The lid of a gold melting furnace swings on a 4 mm pin behind a round steel can, 144 mm across, and a support on the can must carry that pin and stop the lid at 116° open. From the can's axis and rim the pin lies 86 mm back and 10.5 mm up, and must be free to rise 1.5 mm so that the lid can settle; a ring round the can, 146.6 mm across, reaches 9 mm below the rim and has to pass in front of the support. The lid's hinge leaf, 41 mm wide, has its underside 4.5 mm below the pin when shut, with two screw heads 2.4 mm high under it, 8.5 mm in front of the pin, and its tail, 13.6 mm behind the pin, is what meets the stop. A 30 N knock at the open lid's edge, 164 mm from the pin, must leave no bend; an M4 earth stud needs a place, and 2,000 a year are wanted.

The knock gives 30 × 0.164 = 4.9 N·m. The leaf's tail meets the stop 10.2 mm below the pin, so pin and stop each see about 480 N.

A channel folded from 2 mm S355 does both jobs: its flanges carry the pin and its web is the stop. It is 46 mm wide, 42 inside, which leaves the leaf 0.5 mm a side. The web ends 7.5 mm below the pin, 3 mm under the shut leaf and 0.6 mm under its screw heads, and the flanges run on as two ears 14 mm deep. They bend with 480 × 7.5 = 3,600 N·mm on 131 mm³, or 28 MPa.

The pin holes are upright slots, 4.3 mm wide, with 1.5 mm of rise. A pad embossed 2 mm out of the web meets the can and stands the rest off, so the ring passes with 0.7 mm to spare. The pad is 126 mm long, which gives its spot welds a good lever against the knock; they still need a trial. One flange has a 4 mm hole for the stud.

CAD program (build123d, mm):

```python
"""Hinge post. A channel up the back of the can; its web faces the can on y = 0, 74 behind the can's axis.
z = 0 is its foot, 160 below the pin and 149.5 below the can's rim."""

from build123d import *

STUD_HOLE = 4
CAN_R = 72
HINGE_Y = 86
HINGE_T = 2
PIN_HOLE = 4.3
PIN_FLOAT = 1.5
EAR = 6
POST_W, POST_H, POST_WEB_DROP = 46, 160, 7.5
PAD_W, PAD_L, PAD_H, PAD_CORNER, PAD_Z = 20, 126, 2, 4, 73  # embossed; it stands the post off the can
POST_EARTH = (11, 125)  # stud in the right flange
POST_Y = CAN_R + PAD_H
POST_DEPTH = HINGE_Y - POST_Y + EAR
LOW = (Align.CENTER, Align.CENTER, Align.MIN)


def radial(angle, r, z):
    """A place r from the z axis, its z pointing away from that axis; at angle 0 this is toward the can."""
    return Rot(0, 0, angle) * Pos(0, -r, z) * Rot(90, 0, 0)


def folded(plane, width, t, *path):
    """A strip bent at an inside radius of t, width wide about the plane; the path is its middle line."""
    with BuildPart() as strip:
        with BuildSketch(plane):
            with BuildLine():
                FilletPolyline(*path, radius=1.5 * t)
            trace(line_width=t)
        extrude(amount=width / 2, both=True)
    return strip.part


t, x = HINGE_T, (POST_W - HINGE_T) / 2
with BuildPart() as post:
    height = POST_H - POST_WEB_DROP
    add(folded(Plane.XY.offset(height / 2), height, t, (-x, POST_DEPTH), (-x, t / 2), (x, t / 2), (x, POST_DEPTH)))
    with Locations(*[(s * x, POST_DEPTH / 2 + t, height) for s in (-1, 1)]):
        Box(t, POST_DEPTH - 2 * t, POST_WEB_DROP + PIN_FLOAT + EAR, align=LOW)
    with BuildSketch(Plane.YZ):
        with Locations((HINGE_Y - POST_Y, POST_H + PIN_FLOAT / 2)):
            SlotCenterToCenter(PIN_FLOAT, PIN_HOLE, rotation=90)
    extrude(amount=POST_W, both=True, mode=Mode.SUBTRACT)
    with Locations(Pos(POST_W / 2, *POST_EARTH) * Rot(0, 90, 0)):
        Hole(STUD_HOLE / 2, t)
    for face, mode in ((PAD_H, Mode.ADD), (PAD_H - t, Mode.SUBTRACT)):
        with BuildSketch(radial(0, face, PAD_Z)):
            RectangleRounded(PAD_W, PAD_L, PAD_CORNER)
        extrude(amount=-PAD_H, taper=-45, mode=mode)

result = post.part
```
